- 200 a year, for the rear pivot of a balancing cylinder on a robot arm, outdoors-like dirt and wash water included.
- The part keeps a bearing's outer ring in its housing.
- Datum: the housing's outer face, which is 140 mm across.
- The bearing has its own seals against dirt and water. Its bore in the housing is 80 mm. The outer ring's face lies 10.5 mm below the datum, and the ring's inner edge is about 70 mm across.
- A pin head, 50 mm across, turns in the middle and ends 0.5 mm below the datum. It must stay reachable with a puller.
- The housing has four M6 threads on a 104 mm circle, 14 mm deep.
- Load: up to 800 N along the pivot, from a 40 kg cylinder at 2 g sideways.

The cover must press on the outer ring only and leave the pin free. A turned ring can do both: a nose reaches down to the bearing, and a flange takes the screws. A nose of 10.5 mm, just as long as the ring lies deep, would only touch it, and a bearing of this size may be up to 0.12 mm narrower than nominal, which would leave the ring that much play. So the nose is 10.8 mm long: the flange stands about 0.3 mm off the housing, or 0.18 mm with the narrowest bearing, and the screws pull the nose onto the ring.

The nose is 79.8 mm outside, which locates it in the 80 mm bore with 0.1 mm all round. Its 70 mm hole leaves a land about 4 mm wide on the ring, between 0.5 mm chamfers, and 10 mm round the pin head for the puller.

The flange is 122 mm across and 8 mm thick, with four 6.6 mm holes. At 200 N a screw the load is small, but as the flange stands off the housing, the screws' own pull bends it. Tightened to 4 N m, an M6 screw pulls with about 3.3 kN, 13 mm outside the nose's land. Over some 30 mm of flange, 8 mm thick, that makes about 135 N/mm², well under the 355 of the steel; the usual 10 N m would come close to it. So the screws get 4 N m and thread-locking compound, and the four still press with 13 kN against the 800 N. It stays inside the housing's 140 mm outline. S355 hollow bar saves boring out the middle, and paint protects it.

The model, in build123d:

```python
"""Pivot cover. It keeps the bearing's outer ring in its housing, the balancer's eye."""

import math
from typing import NamedTuple
from build123d import *

class Ring(NamedTuple):
    """A circle of socket screws: thread, length, pitch circle and angles."""
    m: int
    length: float
    pcd: float
    angles: tuple


class Drilling(NamedTuple):
    """A hole from a point on a face. kind: drill, tap, ream or spot (flat-bottomed); a blind one ends in the drill's point."""
    at: Vector
    along: Vector
    d: float
    depth: float
    kind: str = "drill"
    blind: bool = False


def spaced(count, first=0.0):
    return tuple(first + 360 * k / count for k in range(count))


LEAD_IN = 0.5
THREAD_PITCH = {3: 0.5, 4: 0.7, 5: 0.8, 6: 1.0, 8: 1.25, 10: 1.5, 12: 1.75, 14: 1.5, 16: 2.0, 18: 1.0, 22: 1.5, 24: 3.0, 42: 1.5, 70: 2.0}  # 14, 18, 22, 42 and 70 are fine
TAP_DRILL = {3: 2.5, 4: 3.3, 5: 4.2, 6: 5.0, 8: 6.8, 10: 8.5, 12: 10.2, 14: 12.5, 16: 14.0, 18: 17.0, 22: 20.5, 24: 21.0, 42: 40.5}
CLEAR = {3: 3.4, 4: 4.5, 5: 5.5, 6: 6.6, 8: 9.0, 10: 11.0, 12: 13.5, 16: 17.5, 24: 25.0}
BEARINGS = {"6001": (12, 28, 8), "6201": (12, 32, 10), "6003": (17, 35, 10), "6204": (20, 47, 14), "6006": (30, 55, 13), "61909": (45, 68, 12), "22205": (25, 52, 18), "22208": (40, 80, 23)}
KEYS = {12: (4, 4, 2.5, 14), 15: (5, 5, 3, 20), 24: (8, 7, 4, 32), 25: (8, 7, 4, 20), 30: (8, 7, 4, 14), 32: (10, 8, 5, 40), 45: (8, 7, 4, 14)}  # DIN 6885: width, height, depth, length; the key for 45 is narrower than the standard's
BALANCER_EYE = (70, 44, 72)


def level(z=0.0, x=0.0, y=0.0, way=1):
    return Plane((x, y, z), (1, 0, 0), (0, 0, way))


def polar(radius, angle):
    return radius * math.cos(math.radians(angle)), radius * math.sin(math.radians(angle))


def spots(ring):
    return [polar(ring.pcd / 2, a) for a in ring.angles]


def outline(points, radius=0.0):
    """A flat face through points, its corners rounded."""
    face = Face(Wire.make_polygon(points))
    face = face if face.normal_at().Z > 0 else Face(Wire.make_polygon(points[::-1]))
    return face.fillet_2d(radius, face.vertices()) if radius else face


def egg(r0, r1, distance):
    """Two circles on x and their tangents."""
    angle = math.degrees(math.acos((r0 - r1) / distance))
    (ax, ay), (bx, by) = polar(r0, angle), polar(r1, angle)
    return Face(Wire([Edge.make_three_point_arc((ax, ay), (-r0, 0), (ax, -ay)), Edge.make_line((ax, -ay), (distance + bx, -by)),
                      Edge.make_three_point_arc((distance + bx, -by), (distance + r1, 0), (distance + bx, by)), Edge.make_line((distance + bx, by), (ax, ay))]))


def spin(profile, plane=Plane.XY, mode=Mode.ADD):
    """Feature: a half section of (radius, height) points, revolved about the plane's normal."""
    return revolve(plane.location * Plane.XZ.location * outline(profile), Axis(plane.origin, plane.z_dir), mode=mode)


def slab(face, z0, z1, plane=Plane.XY, mode=Mode.ADD):
    """Feature: a flat face, extruded between two heights over the plane."""
    return extrude(plane.offset(z0).location * face, z1 - z0, dir=plane.z_dir, mode=mode)


def holes(plane, points, d, depth, kind="drill", blind=False):
    """Holes that go in under the plane."""
    return [Drilling(plane.from_local_coords((x, y, 0)), -plane.z_dir, d, depth, kind, blind) for x, y in points]


def cleared(plane, ring, depth):
    return holes(plane, spots(ring), CLEAR[ring.m], depth)


def drill_size(hole):
    """The drill's diameter and the depth of its full diameter."""
    if hole.kind == "tap":
        return TAP_DRILL[hole.d], hole.depth + 2 * THREAD_PITCH[hole.d] * hole.blind
    if hole.kind == "ream":
        return hole.d - (0.2 if hole.d <= 13 else 0.5), hole.depth
    return hole.d, hole.depth


def drill(drillings):
    """Feature: all of a piece's holes."""
    tools = []
    for hole in drillings:
        d, depth = drill_size(hole)
        profile = [(0, -1), (hole.d / 2, -1), (hole.d / 2, hole.depth)]
        if hole.blind and d < hole.d:
            profile += [(d / 2, z) for z in sorted({hole.depth, depth})]
        profile.append((0, depth + 0.3 * d * hole.blind))
        tools.append(Plane(hole.at, z_dir=hole.along).location * Solid.revolve(Plane.XZ.location * outline(profile), 360, Axis.Z))
    add(tools, mode=Mode.SUBTRACT, clean=False)


def stepped(outside, inside=(), edge=LEAD_IN):
    """The half section of a turned piece from rows of (diameter, z from, z to), its ends chamfered."""
    def contour(rows, way):
        points = [(d / 2, z) for d, *ends in rows for z in ends]
        (r0, z0), (r1, z1) = points[0], points[-1]
        return [(r0 - way * edge, z0), (r0, z0 + edge), *points[1:-1], (r1, z1 - edge), (r1 - way * edge, z1)]
    return contour(outside, 1) + (contour(inside, -1) if inside else [(0, outside[0][1]), (0, outside[-1][2])])[::-1]


def key_outline(d, z):
    width, _, _, length = KEYS[d]
    return Pos(z - (length - width) / 2, 0) * egg(width / 2, width / 2, length - width)


KEY_PLANE = Plane((0, 0, 0), (0, 0, 1), (1, 0, 0))


class Turned(NamedTuple):
    """A half section, outside grooves (diameter, z from, z to), key seats (shaft, z) and holes."""
    profile: list
    grooves: tuple = ()
    keys: tuple = ()
    holes: tuple = ()


def turn(piece):
    """Feature: the body of a turned piece with all that it lists."""
    spin(piece.profile)
    for d, z0, z1 in piece.grooves:
        spin([(d / 2, z0), (d, z0), (d, z1), (d / 2, z1)], mode=Mode.SUBTRACT)
    for d, z in piece.keys:
        slab(key_outline(d, z), d / 2 - KEYS[d][2], d, KEY_PLANE, Mode.SUBTRACT)
    if piece.holes:
        drill(piece.holes)


PIVOT_SCREWS, PIVOT_COVER_T = Ring(6, 20, 104, spaced(4, 45)), 8
PIVOT_NOSE = (BEARINGS["22208"][2] - BALANCER_EYE[1]) / 2 - 0.3  # longer than the ring lies deep, so that the screws press it onto the ring
PIVOT_COVER = Turned(stepped([(BEARINGS["22208"][1] - 0.2, PIVOT_NOSE, 0), (122, 0, PIVOT_COVER_T)], [(70, PIVOT_NOSE, PIVOT_COVER_T)]), holes=cleared(level(PIVOT_COVER_T), PIVOT_SCREWS, PIVOT_COVER_T))

with BuildPart() as cover:
    turn(PIVOT_COVER)

result = cover.part
```
